The large middle field of a desk's fold-down flap is written on from one face and seen from the other. Measure y from the hinge pins and z from the writing face. A frame 22 mm thick surrounds it, with an opening 740 mm wide from y = 28 to 248 and grooves 10.2 mm deep at z = 7–14. Splines cross the upper corners, so about 6 mm must stay free there. A lock is let into the writing face, centred across: its plate is 76 × 45 × 1.5 mm, its box 44 × 33 mm and 7 mm deep overall, both with their upper edge at y = 270 and their lower corners rounded to 3.2 mm, and the key passes through at y = 255. The lock's two lower screws, 3 × 16 mm, sit at y = 233, 31 mm either side of the middle. On the outer face an escutcheon covers the keyhole, which reaches down to y = 244; its lower nail, 1.4 mm thick, goes 9.4 mm into the wood at y = 236, in the middle. Open, the flap rests on two supports 747 mm apart and bears 200 N in the middle. Indoor humidity varies from 35 to 65%. 200 a year.

A solid board 220 mm high would move about 2.4 mm in a year and push the frame's joints open, so this is plywood veneered in cherry on both faces. It is 22 mm thick, flush with the frame. Over 747 mm, 200 N gives 37.4 Nm; the 197 mm of height below the lock's plate bears that at about 2.4 MPa.

A tongue 10 mm long and 6.8 mm thick runs all round, with its two upper corners cut off by 6 mm for the splines. It starts 7.1 mm from the writing face, just past the bottom of the lock's box, so only the key's slot cuts it. The recesses have 0.2 mm of play. Pilot holes take the lock's two lower screws and the escutcheon's lower nail.

The part in CadQuery (millimetres):

```python
"""Flap panel."""

import cadquery as cq

FIT = 0.2
CORNER_R = 3.2  # inside corners of routed recesses
PILOT_D = 2.1
FLAP_T = 22
REBATE = 14
BODY_Y = 270
PANEL_X, PANEL_LOW, PANEL_HIGH = 370, 28, 248
TONGUE_L = 10
GROOVE_W = 7
TONGUE_CORNER = 6
GROOVE_Z = REBATE - GROOVE_W
BACKSET = 15
KEYHOLE_D = 8
KEYHOLE_L = 11
KEY_Y = BODY_Y - BACKSET
KEY_SLOT = [(0, KEY_Y - KEYHOLE_L + KEYHOLE_D / 2), (0, KEY_Y)]  # behind the escutcheon
LOCK_PLATE_T, LOCK_T = 1.5, 7
LOCK_STEPS = [(76, 45, LOCK_PLATE_T), (44, 33, LOCK_T)]  # width, height and depth of the lock's plate and box
LOCK_SCREWS = [(x, y) for x in (-31, 31) for y in (-22, 9)]  # from the key
PIN_Y = [8, -19]
PIN_PILOT = (1, 10)


def block(x, y, z):
    """A box between three pairs of faces."""
    return (
        cq.Workplane("XY")
        .box(x[1] - x[0], y[1] - y[0], z[1] - z[0], centered=False)
        .translate((x[0], y[0], z[0]))
    )


def lock_body(play=0):
    """Plate and box of the lock, about the key's axis."""
    body = cq.Workplane("XY")
    for width, high, deep in LOCK_STEPS:
        step = block((-width / 2 - play, width / 2 + play), (BACKSET - high - play, BACKSET), (0, deep))
        body = body.union(step.edges("|Z and <Y").fillet(CORNER_R))
    return body


def lock_room(key_slot):
    (x, low), (_, high) = key_slot
    keyhole = (
        cq.Workplane("XY")
        .center(x, (low + high) / 2)
        .slot2D(high - low + KEYHOLE_D, KEYHOLE_D, 90)
        .extrude(FLAP_T)
    )
    return lock_body(FIT).translate((0, KEY_Y, 0)).union(keyhole)


def tongue(x, y):
    return block(x, y, (GROOVE_Z + FIT / 2, GROOVE_Z + GROOVE_W - FIT / 2))


screw_holes = (
    cq.Workplane("XY", origin=(0, KEY_Y, LOCK_PLATE_T))
    .pushPoints([(x, y) for x, y in LOCK_SCREWS if y < 0])
    .circle(PILOT_D / 2)
    .extrude(15)
)
pin_hole = (
    cq.Workplane("XY", origin=(0, KEY_Y + PIN_Y[1], FLAP_T))
    .circle(PIN_PILOT[0] / 2)
    .extrude(-PIN_PILOT[1])
)

panel = (
    tongue((-PANEL_X - TONGUE_L, PANEL_X + TONGUE_L), (PANEL_LOW - TONGUE_L, PANEL_HIGH + TONGUE_L))
    .edges("|Z and >Y")
    .chamfer(TONGUE_CORNER)  # clears the splines
    .union(block((-PANEL_X, PANEL_X), (PANEL_LOW, PANEL_HIGH), (0, FLAP_T)))
    .cut(lock_room([KEY_SLOT[0], (0, BODY_Y)]))
    .cut(screw_holes)
    .cut(pin_hole)
)

result = panel
```
